Datum: centre of a ball joint, Z up, motor toward −X.

- Carries a mixer's motor; tilts about Y from −6° to 30° (motor up), stops there and locks.
- Fixed socket: spherical seat of radius 32 mm, out to 21 mm from the Z axis; its rim, of radius 35 mm, is at Z −20.
- An M10 stud rises along Z to −3. Its nut presses with 12.5 kN on a half-round saddle of radius 23 mm, 25 mm wide, axis along Y.
- Motor axis at X −125. Its hub, 43.95 mm in diameter and 17 mm long, enters from above. Its flange rests at Z 19.5 and sweeps a 46.5 mm radius when turned. It must lock against 4.5 N·m.
- Loads: 120 N up the motor axis, 10 N sideways 892 mm below the datum, 4.2 kg of motor and shaft.
- Hand-carried, splashed; 1,000 a year.

The joint end is a slice of a ball, 31 mm wide and of 32 mm radius, bored to 46 mm for the saddle. A slot 10.5 mm wide and 29 mm long lets the stud through. It is centred on 12°, so its ends stop the tilt at both limits.

At the ring the beam carries 120 × 0.093 + 8.9 = 20 N·m. A section of about 31 × 16 mm alone sees under 20 N/mm². An 8 mm gusset underneath adds stiffness.

The motor's hub drops into a 44 mm bore, and two M6 set screws lock it. A 96 mm spot face clears the flange however it is turned.

Aluminium A356-T6 keeps a hand-carried part light. At 1,000 a year a sand mould suits ball, beam and boss in one piece, parted on the middle plane with 1.5° of draft. Ring bore, slot and seat are then machined, while the ball stays as cast.

The part in CadQuery (millimetres):

```python
"""Arm. Sand-cast arm that tilts in the clamp's socket and carries the motor."""

from math import asin, degrees, radians, sin, tan
import cadquery as cq

TILT_MIN = -6
TILT_MAX = 30
TILT_MID = (TILT_MIN + TILT_MAX) / 2
REACH = 125                             # ball centre to shaft
DRAFT = 1.5
STOCK = 2
LEAN = tan(radians(DRAFT))
M6, M10 = (6, 1), (10, 1.5)
BALL_R, RING_W, RING_BORE = 32, 31, 46
SLOT_W = 10.5
ARM_BOSS_D, ARM_BOTTOM, ARM_TOP = 60, 4.5, 19.5
ARM_W, ARM_RISE = 40, 6.5               # width beside the motor's seat, rise toward the ring
GUSSET_T, GUSSET_L, GUSSET_KNEE = 8, 100, (-35, -16)
BOSS_WAIST_R, ARM_SWEEP_R, ARM_EDGE_R, GUSSET_BLEND = 40, 100, 1.5, 3
RING_BLENDS = [((-20, -7, 25), 12), ((-30, -7, 8), 4)]  # where the beam's top and underside run into the ring, and the radius there
SEAT_FACE_D, SEAT_CHAMFER = 96, 0.8     # spot face that clears the motor however it is turned; lead-in for its hub
HUB_SCREW_ANGLES, HUB_SCREW_Z = (135, 225), (ARM_BOTTOM + ARM_TOP) / 2  # set screws for the motor
EDGE_R = 2
HUB_D = 44


def outline(points):
    """A closed wire through (u, v) or (u, v, corner radius)."""
    face = cq.Face.makeFromWires(cq.Wire.makePolygon([cq.Vector(p[0], p[1], 0) for p in points], close=True))
    for u, v, r in (p for p in points if len(p) == 3):
        corner = min(face.Vertices(), key=lambda vertex: (vertex.Center() - cq.Vector(u, v, 0)).Length)
        face = face.fillet2D(r, [corner])
    return face.outerWire()


def tapered(side_view, height, angle):
    """The side view drawn from the parting toward -y, with draft on its sides."""
    base = outline(side_view)
    end = base.offset2D(-height * tan(radians(angle)), "intersection")[0].moved(cq.Location(cq.Vector(0, 0, height)))
    solid = cq.Solid.makeLoft([base, end], True)
    return cq.Workplane(obj=solid.moved(cq.Plane.named("XZ").location))


def creases(half):
    """The edges of half a casting that are still sharp, but for those on its parting, y = 0."""
    body = half.val()
    sharp = []
    for edge in body.Edges():
        middle = edge.positionAt(0.5)
        normals = [face.normalAt(middle) for face in edge.ancestors(body, "Face").Faces()]
        if abs(middle.y) > 0.01 and degrees(normals[0].getAngle(normals[-1])) > 8:
            sharp.append(edge)
    return sharp


SLOT_L = 2 * BALL_R * sin(radians(TILT_MAX - TILT_MID) + asin(M10[0] / 2 / BALL_R))


def half_rib(side_view, thickness, edge_r=EDGE_R):
    """A rib from the parting toward -y, with draft and a rounded edge."""
    face = cq.Face.makeFromWires(outline(side_view))
    rib = cq.Solid.extrudeLinear(face, cq.Vector(0, 0, thickness / 2), 2 * DRAFT)
    return cq.Workplane(obj=rib.moved(cq.Plane.named("XZ").location)).faces("<Y").edges().fillet(edge_r)


def arm_casting():
    """Parted on y = 0: a slice of a ball at one end, the boss for the motor at the other, a gusset between."""
    left, flush, in_ring, bottom, top = -REACH - ARM_BOSS_D, -BALL_R - 12, -6, ARM_BOTTOM - 0.5, ARM_TOP + 1
    bore = RING_BORE / 2 - STOCK
    plan = (
        cq.Workplane("XY")
        .polyline([(0, RING_W / 2), (flush, RING_W / 2), (10 - REACH, ARM_W / 2),
                   (10 - REACH, -ARM_W / 2), (flush, -RING_W / 2), (0, -RING_W / 2)])
        .close()
        .extrude(BALL_R)
        .union(cq.Workplane("XY").center(-REACH, 0).circle(ARM_BOSS_D / 2).extrude(BALL_R))
        .edges("|Z")
        .edges(cq.selectors.BoxSelector((-REACH, -BALL_R, 0), (in_ring, BALL_R, BALL_R)))
        .fillet(BOSS_WAIST_R)
    )
    side_view = [(left, bottom), (ARM_BOSS_D / 2 - REACH, bottom, ARM_SWEEP_R), (in_ring, bottom + ARM_RISE - 1), (in_ring, ARM_TOP + ARM_RISE),
                 (SEAT_FACE_D / 2 - REACH, top, ARM_SWEEP_R), (left, top)]
    ball_section = (
        cq.Sketch()
        .circle(BALL_R)
        .push([(-RING_W / 4, -BALL_R / 2)])
        .rect(RING_W / 2, BALL_R, mode="i")
        .reset()
    )
    ball = cq.Workplane("YZ").placeSketch(ball_section).revolve(360, (0, 0, 0), (1, 0, 0))
    casting = plan.intersect(tapered(side_view, ARM_BOSS_D, DRAFT)).union(ball)
    for junction, radius in RING_BLENDS:
        point = cq.Vertex.makeVertex(*junction)
        nearest = min(creases(casting), key=lambda edge: edge.distance(point))
        casting = casting.newObject([nearest]).fillet(radius)
    casting = casting.newObject(creases(casting)).fillet(ARM_EDGE_R)
    casting = casting.union(half_rib(
        [(-GUSSET_L, ARM_BOTTOM + 3), (*GUSSET_KNEE, 5), (in_ring, GUSSET_KNEE[1]), (in_ring, ARM_TOP - 3), (-GUSSET_L, ARM_TOP - 3)], GUSSET_T))
    casting = casting.newObject(creases(casting)).fillet(GUSSET_BLEND)
    core = cq.Solid.makeCone(bore, bore - RING_W * LEAN, RING_W, cq.Vector(0, -RING_W / 2, 0), cq.Vector(0, 1, 0))
    return casting.cut(cq.Workplane(obj=core)).mirror("XZ", union=True)


arm = arm_casting()

# The motor's seat, with two set screws
seat = cq.Workplane("XY", origin=(-REACH, 0, ARM_TOP))
arm = (
    arm.cut(seat.circle(SEAT_FACE_D / 2).extrude(ARM_RISE))
    .copyWorkplane(cq.Workplane("XY", origin=(-REACH, 0, ARM_TOP)))
    .pushPoints([(0, 0)])
    .cskHole(HUB_D, HUB_D + 2 * SEAT_CHAMFER, 90)
)
for angle in HUB_SCREW_ANGLES:
    arm = arm.cut(
        cq.Workplane("YZ")
        .circle(M6[0] / 2)
        .extrude(ARM_BOSS_D / 2 + 1)
        .rotate((0, 0, 0), (0, 0, 1), angle)
        .translate((-REACH, 0, HUB_SCREW_Z))
    )
arm = arm.cut(cq.Workplane("XZ").circle(RING_BORE / 2).extrude(RING_W, both=True))

# The stud's slot, whose ends limit the tilt
arm = arm.cut(
    cq.Workplane("XY")
    .slot2D(SLOT_L, SLOT_W)
    .extrude(-BALL_R - 1)
    .rotate((0, 0, 0), (0, 1, 0), -TILT_MID)
)

result = arm
```
